An instrument's touchscreen sits in a sloping cover, which closes the console between two flat side covers. Distances are in mm down the slope from its upper edge.

- The face leans 10 degrees from upright, its lower edge toward the operator. Another cover begins at the upper edge.
- The side covers are 377 apart inside. M3 screws come through them at 14, 143 and 272, each 16.5 behind the face.
- Below lies a level sheet, its top 282 vertically under the upper edge. Two M3 screws come up through it, 240 apart and 17.7 behind the face.
- The screen has a bezel of 300 x 235, centred at 143.5. Its body is 284 x 219 and 36 deep, and clamps pull the bezel onto the face from behind. It weighs 1.4 kg.
- The panel must come off from the front.
- The cabinet holds 230 V, and the panel is earthed only by its screws.
- 30 are needed each year.

The panel has to hold a screen and meet three neighbours, so I fold it from one 2 mm sheet of 5052-H32, cut by laser and powder coated. The seats and threads of its press nuts are masked from the powder, because the panel is earthed through them.

Both sides turn back by 90 degrees and lie against the side covers. The bottom edge turns by 100 degrees, because the slope's 10 degrees must be added for that flange to lie level on the sheet below. The sides are folded first, then the bottom. All three flanges have 22 of flat, which leaves room for press nuts: three in each side and two below. The screws therefore come from outside, and nobody has to hold a nut inside the console.

The window is 285 x 220. It leaves 0.5 round the screen's body, and the bezel hides its edge by 7.5. About 28 of flat sheet remains below the window and 42 at each side, so the bezel bears on flat metal all round. The flanges stiffen this narrow frame at the sides and below against the clamps and the 14 N of the screen. The strip above the window, 33.5 wide, has no flange and is the frame's weak side, so the clamps must press at the sides.

The model, in FreeCAD:

```python
"""Console panel, lying flat. Its origin lies in the middle of the upper edge, on the sheet's back; y runs up the slope, and z out of the face."""

import math

import FreeCAD as App
import Part
from FreeCAD import Vector

WIDTH = 381
T = 2  # the sheet's thickness, and the inside radius of its bends
BEND = 2 * T
SIDE = WIDTH / 2 - T
SEAM = 0.5
CLINCH = {3: 4.2, 4: 5.4, 5: 6.4}
KNEE_X, KNEE_Z, CHIN_Z, TILT = 422, 827, 541, 10
SOFFIT_Z = CHIN_Z + T
SLOPE_L = (KNEE_Z - SOFFIT_Z - T - BEND - BEND * math.sin(math.radians(TILT))) / math.cos(math.radians(TILT))
CONSOLE_FLANGE = 22
CONSOLE_INSET = 16.5
SLOPE_SCREWS = (14, 143, 272)
SCREEN_W = 300
SCREEN_H = 235
SCREEN_AT = 143.5
BEZEL_LAP = 8
UP = Vector(0, 0, 1)
RIGHT = Vector(0, 1, 0)
CHIN_HOLES = ((454, -120), (454, 120))


def fold(start, end, angle, flat):
    """A flange folded down on an edge of a sheet that lies on z = 0, to the left of that edge."""
    along = (end - start).normalize()
    out = along.cross(UP)
    centre = start - UP * T
    section = Part.Face(Part.makePolygon([start, end, end + UP * T, start + UP * T, start]))
    bend = section.revolve(centre, along, angle)
    direction = App.Rotation(along, angle).multVec(out)
    flange = section.rotated(centre, along, angle).extrude(direction * flat)
    return [bend, flange]


half = SIDE - BEND
panel = Part.makeBox(2 * half, SLOPE_L, T, Vector(-half, -SLOPE_L, 0))
flanges = (
    fold(Vector(half, 1 - SLOPE_L, 0), Vector(half, 0, 0), 90, CONSOLE_FLANGE)
    + fold(Vector(-half, 0, 0), Vector(-half, 1 - SLOPE_L, 0), 90, CONSOLE_FLANGE)
    + fold(Vector(-half, -SLOPE_L, 0), Vector(half, -SLOPE_L, 0), 90 + TILT, CONSOLE_FLANGE)
)
panel = panel.multiFuse(flanges).removeSplitter()

# screen window
window_w = SCREEN_W - 2 * BEZEL_LAP + 2 * SEAM
window_h = SCREEN_H - 2 * BEZEL_LAP + 2 * SEAM
window = Part.makeBox(window_w, window_h, T, Vector(-window_w / 2, -SCREEN_AT - window_h / 2, 0))
window = window.makeFillet(T, [e for e in window.Edges if e.BoundBox.ZLength > T / 2])

# screw holes through both side flanges
cuts = [window]
for s in SLOPE_SCREWS:
    cuts.append(Part.makeCylinder(CLINCH[3] / 2, 2 * SIDE, Vector(-SIDE, -s, T - CONSOLE_INSET), Vector(1, 0, 0)))

# the chin's holes stand upright in the console, whose slope is tilted
normal = Vector(math.cos(math.radians(TILT)), 0, math.sin(math.radians(TILT)))
slope = App.Placement(Vector(KNEE_X, 0, KNEE_Z) - normal * T, App.Rotation(RIGHT, normal.cross(RIGHT), normal))
for x, y in CHIN_HOLES:
    hole = Part.makeCylinder(CLINCH[3] / 2, T + 2 * SEAM, Vector(x, y, SOFFIT_Z + T - SEAM))
    cuts.append(hole.transformed(slope.inverse().toMatrix()))

result = panel.cut(cuts)
Part.show(result)
```
